A compass hangs on a doubled cord, and the loop has to be drawn up round a wrist or strap. Design the piece that slides along both strands to set the loop.

The cord is soft polyester braid, Ø2.3 mm, with its two strands running side by side. The piece should move when pulled with finger and thumb, gloves included, and stay put when the compass swings or is carried. It is threaded on before the ends are knotted. It must not fray the cord over years of use.

A tug on the compass goes through the cord, not through this piece. It lives outdoors in sun and rain, from −20 to +50 °C. Nothing limits its size except comfort. Make 50,000 a year.

One solid piece without spring or button does this, if its bore grips the cord. Side by side the strands measure 4.6 mm. The bore narrows to a 3.6 mm waist, which pinches them by about a fifth; the braid gives, and its friction holds. The grip itself is to be tried with the real cord.

From the waist the bore opens to 5.6 mm at both ends. That eases threading, but it does not keep the strands off the mouths: they spread round the wrist and bend over the rims. Sharp rims would fray the braid, so both are rounded 0.5 mm. The taper also suits the injection mould: two tapered core pins meet at the waist and pull out freely.

ASA stands the sun. The outside is a barrel, 15.5 long and 11.8 across at the middle, 10 at the ends, which gives gloved fingers something to push against. Its outer edges are rounded 2 mm. The mould parts across the barrel at the middle, where it is widest, and no groove marks the line. With a fine groove 1.5 from the middle, the mould's lip would stand 0.1 mm inside the barrel's widest radius and catch the piece as it opens.

CAD program (CadQuery, mm):

```python
"""Slider."""

import cadquery as cq

SLIDER_L, SLIDER_D, SLIDER_END_D, SLIDER_EDGE_R = 15.5, 11.8, 10, 2
SLIDER_MOUTH, SLIDER_WAIST = 5.6, 3.6  # the waist pinches both strands by a fifth
SLIDER_RIM_R = 0.5  # the strands bend over the mouths' rims

end = SLIDER_L / 2
wall = (
    cq.Sketch()
    .arc((SLIDER_END_D / 2, -end), (SLIDER_D / 2, 0), (SLIDER_END_D / 2, end))
    .segment((SLIDER_MOUTH / 2, end))
    .segment((SLIDER_WAIST / 2, 0))
    .segment((SLIDER_MOUTH / 2, -end))
    .close()
    .assemble()
    .vertices(">X")
    .fillet(SLIDER_EDGE_R)
    .reset()
    .vertices(">>X[1]")  # the mouths, next out from the waist
    .fillet(SLIDER_RIM_R)
    .reset()
)
slider = cq.Workplane("XZ").placeSketch(wall).revolve(360, (0, 0, 0), (0, 1, 0))

result = slider
```
